- Handle that a technician pulls rearward to release a plug. Datum: x forward from the plug's stop, z from its back, y from the centreline.
- It drives a nylon slider. The slider's body ends at x = -10; its tail, 10 wide, runs on to -14.5 at z = -1.3 to -0.1, with two 2.0 x 1.6 holes at x = -12.25, y = ±2.5.
- The cord's boot is in the way, centred on z = 4.3: a 6.4 x 5.8 neck to x = -22.3, a 7.4 collar to -27, then a cone down to 4.4 at -49.5.
- Limits: 14 wide, nothing below z = -2.1, nothing more than 60 behind the stop.
- Release takes 5 N over 1.5 mm, and drawing the plug out then takes up to 12.5 N; a 50 N tug must not break it.
- Used by bare fingers at 0 to 70 °C.
- 400,000 a year.

With the boot in the middle, the pull has to go round it. Two arms, 10.2 apart at their foot, run beside the boot and join in a grip under its rear half.

The arms are humped, 2 thick and about 1.4 wide at the top, 8.25 above the grip's middle. At 5 N each bears about 22 MPa there. At 50 N a stiff plastic would see over 200 MPa and break, so I use hard polyurethane, 72 Shore D, which should straighten instead. It should give about 3 mm at release. Drawing the plug out at 12.5 N would bring about 56 MPa if the arms kept their shape; they straighten, which lowers it, but whether they recover from it every time is open. That, the give and the tug are to be tested.

The tab is moulded onto the slider's tail, and the melt locks through its two holes.

The grip is 16 long, 13.65 wide and 2.1 thick, with three ribs below for the finger. Its top is dished by 0.9, since a flat one would pass only 0.2 under the boot.

The part in FreeCAD (millimetres):

```python
"""Pull tab. A foot on the slider's tail, two arched arms beside the boot, and a ribbed grip; of hard elastomer, so that the arms spring back from a hard pull."""

import math

import FreeCAD as App
import Part
from FreeCAD import Vector

body_w = 13.65  # the plug's width, which the tab shares
back_step = 1.9
wall, corner_r = 1, 0.5
play = 0.15
outer_draft = 1
axis_z = 4.3  # the cord's axis
recess_z = 2.8
rail_neck = 9.9
slider_x, skirt_x, foot_z, saddle_z = (-10, -1.4), -13.5, 0.5, 4
groove_x, tail_x, tail_w, tail_z, tail_hole = -8.8, -14.5, 10, (-1.3, -0.1), (2, 1.6)
knee_x, arch_x, arch_z, arm_t, arm_r = -16.5, (-22.3, -18), 7.1, 2, 1
grip_x, grip_z, grip_t, grip_r = (-50.5, -34.5), -1.2, 2.1, 5
dish_w, dish_depth = 10.4, 0.9
rib_x, rib_pitch, rib_count, rib_w, rib_flank = -40.3, 4, 3, 1.2, 70
eye_x, eye_l, eye_w = -48.5, 6, 1.3
collar_d = 7.4
half_w = body_w / 2
skirt_z = recess_z - play
tab_underside = [(slider_x[0], -back_step), (knee_x, -back_step), (arch_x[1], arch_z), (arch_x[0], arch_z), (grip_x[1], grip_z), (grip_x[0], grip_z)]


def profile(points, half_width, rounds=()):
    """A closed outline in XZ, extruded to half_width on either side; rounds lists (corner, radius)."""
    outline = Part.makePolygon([Vector(x, -half_width, z) for x, z in [*points, points[0]]])
    body = Part.Face(outline).extrude(Vector(0, 2 * half_width, 0))
    for (x, z), r in rounds:
        middle = Vector(x, 0, z)
        edges = [e for e in body.Edges if (e.CenterOfMass - middle).Length < 1e-6]
        body = body.makeFillet(r, edges)
    return body


def slot(centre, length, width, height):
    """An upright slot, long in Y, that rises from centre."""
    r = width / 2
    y = length / 2 - r
    outline = [
        Part.Arc(Vector(r, y, 0), Vector(0, y + r, 0), Vector(-r, y, 0)),
        Part.LineSegment(Vector(-r, y, 0), Vector(-r, -y, 0)),
        Part.Arc(Vector(-r, -y, 0), Vector(0, -y - r, 0), Vector(r, -y, 0)),
        Part.LineSegment(Vector(r, -y, 0), Vector(r, y, 0)),
    ]
    face = Part.Face(Part.Wire([edge.toShape() for edge in outline]))
    return face.translated(centre).extrude(Vector(0, 0, height))


def drafted_block(x, width, r, draft):
    """A block from x to the origin, its two corners at x rounded; it narrows upwards with a positive draft."""
    z, top = -back_step, body_w - back_step
    inset = body_w * math.tan(math.radians(draft))
    core_w = width / 2 - r
    core = profile([(x, z), (0, z), (0, top), (x + inset, top)], core_w)
    section = [(-width / 2, z), (width / 2, z), (width / 2 - inset, top), (inset - width / 2, top), (-width / 2, z)]
    flanks = Part.Face(Part.makePolygon([Vector(x + r, a, b) for a, b in section])).extrude(Vector(-x - r, 0, 0))
    corners = []
    for y, angle in ((core_w, 90), (-core_w, 180)):
        centre = Vector(x + r, y, z)
        quarter = Part.makeCone(r, r - inset, body_w, centre, Vector(0, 0, 1), 90)
        corners.append(quarter.rotated(centre, Vector(0, 0, 1), angle))
    return core.multiFuse([flanks, *corners]).removeSplitter()


def draft_flanks(body, gap_x):
    """Trims the tab to its outline, and opens the gap between its two sides as far back as gap_x."""
    outline = drafted_block(grip_x[0], body_w, grip_r, outer_draft)
    gap = drafted_block(gap_x, rail_neck + 2 * play, corner_r, -outer_draft)
    return body.common(outline).cut(gap)


def make_tail():
    """The slider's tail, that the tab is moulded through."""
    height = tail_z[1] - tail_z[0]
    tail = Part.makeBox(groove_x - tail_x, tail_w, height, Vector(tail_x, -tail_w / 2, tail_z[0]))
    tail = tail.makeFillet(corner_r, [e for e in tail.Edges if abs(e.Curve.Direction.z) > 0.9])
    for y in (tail_w / 4, -tail_w / 4):
        tail = tail.cut(slot(Vector((tail_x + slider_x[0]) / 2, y, tail_z[0]), *tail_hole, height))
    return tail


under = tab_underside
over = [(grip_x[0], grip_z + grip_t), (grip_x[1], grip_z + grip_t), (arch_x[0] - arm_t / 3, arch_z + arm_t),
        (arch_x[1] + arm_t, arch_z + arm_t), (knee_x + arm_t, foot_z), (skirt_x, foot_z), (slider_x[0], skirt_z)]
bends = [(p, arm_r) for p in under[1:5]] + [(p, 2 * arm_r) for p in over[2:4]] + [(over[4], corner_r)]
saddle_x = knee_x + (arch_x[1] - knee_x) * (saddle_z + back_step) / (arch_z + back_step)
foot = [*under[:2], (saddle_x, saddle_z), (saddle_x + wall, saddle_z), (knee_x + wall, foot_z), (slider_x[0], foot_z)]

tab = profile(under + over, half_w, rounds=bends)
rib_tip = rib_w / 2 - (back_step + grip_z) / math.tan(math.radians(rib_flank))
for i in range(rib_count):
    x = rib_x + (i - (rib_count - 1) / 2) * rib_pitch
    rib = [(x - rib_w / 2, grip_z), (x - rib_tip, -back_step), (x + rib_tip, -back_step), (x + rib_w / 2, grip_z)]
    tab = tab.fuse(profile(rib, half_w))

# two arms, joined by the grip and by the foot with its saddle
tab = draft_flanks(tab, grip_x[1])
tab = tab.fuse(profile(foot, half_w - corner_r, rounds=[(foot[1], arm_r), (foot[4], corner_r)])).removeSplitter()
collar = Part.makeCylinder(collar_d / 2 + play, skirt_x - arch_x[1], Vector(arch_x[1], 0, axis_z), Vector(1, 0, 0))
tab = tab.cut(collar).cut(make_tail())

# the grip's dish and eye
grip_top = grip_z + grip_t
dish_ends = Vector(grip_x[0], dish_w / 2, grip_top), Vector(grip_x[0], -dish_w / 2, grip_top)
dish_arc = Part.Arc(dish_ends[0], Vector(grip_x[0], 0, grip_top - dish_depth), dish_ends[1])
dish_chord = Part.LineSegment(dish_ends[1], dish_ends[0])
dish = Part.Face(Part.Wire([dish_arc.toShape(), dish_chord.toShape()])).extrude(Vector(grip_x[1] - grip_x[0], 0, 0))
eye = slot(Vector(eye_x, 0, grip_z), eye_l, eye_w, grip_t)

result = tab.cut(dish).cut(eye).removeSplitter()
Part.show(result)
```
